Four flat 140 W heaters, 200 x 110 x 3 mm, lie on the roof and under the floor of a chamber 235 mm square outside with 3 mm stainless walls; one of these presses each heater on and spreads its heat to the side walls, at up to 240 °C. From the heater's centre, M4 studs, each clamped with 350 N, stand 65 mm to either side and 30 mm to front and rear, and 9 mm lead bushes rise 2.5 mm at the centre and 44 mm to the rear; frames stand 60 mm to front and rear, insulation begins 20 mm off the shell, and a sensor needs 30 mm of bare wall at mid-height. Welded 6.35 mm gas tubes leave the left wall 36 mm forward of the front roof heater's centre, 92 mm above the chamber's axis, and 17 mm behind the rear floor heater's, 88 mm below it; 1600 a year.

Stainless steel spreads heat poorly, so the clamp doubles as a heat path. Along the wall, 1.5 mm of 5052 aluminium carries 1.5 × 138 / (3 × 16) = 4.3 times as much as the 3 mm steel. The part is laser-cut and folded into a wide U.

Its legs stand 0.3 mm off the side walls, so it slips over the shell, yet heat crosses such a thin layer of air easily. They end 15 mm from the chamber's axis, and a roof and a floor brace together leave the 30 mm bare strip.

Each leg has a 12 mm slot, open at its free edge so that it passes over a tube already welded in. The slots differ in place: turned over for the floor, the brace brings its other leg to the left wall. One pattern thus fits all four heaters, 1600 pieces a year.

The stud holes are 5 mm, because aluminium grows more than steel. Two 12 mm holes clear the lead bushes.

CAD program (CadQuery, mm):

```python
"""Heater brace."""

import cadquery as cq

PLATE = 1.5
CLEAR_M4 = 4.5
AXIS_Z = 228
ROOM = 229
WALL = 3
SHELL = ROOM + 2 * WALL
HEATER_YS = (111, 238)
HEATER_W = 110
HEATER_T = 3
STUD_PITCH = (130, 60)
BARE = 30
PORTS = [(75, 320), (255, 140)]
BUSHES = [(0, 0), (0, 44)]


def arch(half_width, top, r):
    """Block across the heater from the bare edge up to top, with its upper edges rounded."""
    return (
        cq.Workplane("XY", origin=(0, 0, BARE / 2))
        .box(2 * half_width, HEATER_W, top - BARE / 2, centered=(True, True, False))
        .edges("|Y and >Z")
        .fillet(r)
    )


x, z = SHELL / 2 + PLATE + 0.3, SHELL / 2 + HEATER_T + PLATE
brace = arch(x, z, 2 * PLATE).cut(arch(x - PLATE, z - PLATE, PLATE))
brace = (
    brace.faces(">Z")
    .workplane(origin=(0, 0, z))
    .rarray(*STUD_PITCH, 2, 2)
    .hole(CLEAR_M4 + 0.5, 9)
)
brace = brace.faces(">Z").workplane(origin=(0, 0, z)).pushPoints(BUSHES).hole(12, 9)
for side, (port_y, port_z), y in zip((-1, 1), PORTS, HEATER_YS):
    slot = cq.Workplane("XY", origin=(side * x, port_y - y, 0)).box(
        4 * PLATE, 12, abs(port_z - AXIS_Z) + 6, centered=(True, True, False)
    )
    brace = brace.cut(slot)

result = brace
```
